- Job: carries a bevel gear on the hollow hub of a strain wave reducer, and turns that hub.
- Datum: the point where the gear pair's axes meet; distances run toward the reducer.
- Gear: bore 25 with a 3 mm keyway, from 23 to 36. A 0.5 mm shim lies behind it and sets the mesh.
- Hub: bore 35 with a 3 mm keyway, outside 44, starting at 38. At least 20 mm of it should be used. The reducer's own bearings carry hub and shaft.
- Anything between shim and hub must stay within 44 across, clear of the reducer's fixed ring.
- Torque 2.5 N m, both ways, up to 5,730 rpm. Runs in grease.
- 60 a year.

Since the reducer's bearings carry everything, the shaft needs no bearing seats of its own and can be short: 39 mm, solid, turned from C45 bar from both ends.

It has three steps. The gear's seat is 25, from 23 to 36.5. A collar of 38 fills the 1.5 mm between shim and hub; the shim bears on one side and the hub's end on the other, so the collar fixes the gear's distance. It stays well inside the 44 limit. The hub's seat is 35 and goes 24 mm in, which keeps the overhung gear steady.

Both seats are 0.03 under size for retaining compound. Torque goes through keys: each seat has a milled keyway 3 wide, 8 long and 1.8 deep. At the gear the key sees 2.5 / 0.0125 = 200 N, so C45 needs no hardening.

CAD program (FreeCAD, mm):

```python
"""A5 stub shaft."""

import FreeCAD as App
import Part
from FreeCAD import Vector

X, Y, Z = Vector(1, 0, 0), Vector(0, 1, 0), Vector(0, 0, 1)
KEY = {3: (8, 1.8), 4: (10, 2.5)}  # DIN 6885 by width: length, depth in the shaft
SHIM = 0.5
LEAD_IN = 0.5
BOND_PLAY = 0.03  # turned seats that take retaining compound, and bearing rings that slide in their bores
WRIST_REDUCER = {"pilot": 14, "bore": 35}
SHAFT_KEY = 3  # the shaft carries 2.5 N m at most, for which this small key is enough; gear and hub are ordered with its keyway
BIG_MITRE = {"back": 36, "front": 23, "bore": 25}  # back, front: from the apex
A5_SEAT = Vector(0, 52, 0)


def stadium(length, width, at):
    """A slot face along Z, centred on a point and facing +x."""
    r, s = width / 2, (length - width) / 2
    a, b = at - Y * r - Z * s, at + Y * r - Z * s
    c, d = at + Y * r + Z * s, at - Y * r + Z * s
    edges = [
        Part.Arc(a, at - Z * (length / 2), b).toShape(),
        Part.LineSegment(b, c).toShape(),
        Part.Arc(c, at + Z * (length / 2), d).toShape(),
        Part.LineSegment(d, a).toShape(),
    ]
    return Part.Face(Part.Wire(edges))


def turned(points):
    """The outline (radius, z) revolved about the Z axis."""
    corners = [Vector(r, 0, z) for r, z in points]
    half = Part.Face(Part.makePolygon(corners + corners[:1]))
    return half.revolve(Vector(0, 0, 0), Z, 360)


def stepped(steps):
    """The outline of a shaft from (diameter, from, to) steps, with a lead-in at each end."""
    points = [(d / 2, z) for d, z0, z1 in steps for z in (z0, z1)]
    (r0, z0), (r1, z1) = points[0], points[-1]
    return [(0, z0), (r0 - LEAD_IN, z0), (r0, z0 + LEAD_IN), *points[1:-1], (r1, z1 - LEAD_IN), (r1 - LEAD_IN, z1), (0, z1)]


def shaft_keyways(keyways):
    """The cutters for keyways (diameter, z) on a shaft's +x side."""
    length, depth = KEY[SHAFT_KEY]
    return [stadium(length, SHAFT_KEY, Vector(d / 2 - depth, 0, z)).extrude(X * (depth + 1)) for d, z in keyways]


WAVE_SEAT = 24  # how far a stub shaft enters the unit's hub, which its shoulder meets


def stub(gear, reducer, seat_z):
    """A shaft that carries a mitre gear on the hub of a strain wave unit, whose seat lies seat_z from the apex."""
    collar, hub, length = gear["back"] + SHIM, seat_z - reducer["pilot"], WAVE_SEAT
    steps = [(gear["bore"], gear["front"], collar), (reducer["bore"] + 3, collar, hub), (reducer["bore"], hub, hub + length)]
    keyways = [(gear["bore"], (gear["front"] + gear["back"]) / 2), (reducer["bore"], hub + length / 2)]
    return steps, keyways


def seats(steps):
    """A shaft's steps: all but the thickest, which is its shoulder, are bonded seats."""
    thickest = max(d for d, _, _ in steps)
    return [(d - BOND_PLAY * (d != thickest), z0, z1) for d, z0, z1 in steps]


steps, keyways = stub(BIG_MITRE, WRIST_REDUCER, A5_SEAT.y)

bar = turned(stepped(seats(steps)))
for keyway in shaft_keyways(keyways):
    bar = bar.cut(keyway)

result = bar
Part.show(result)
```
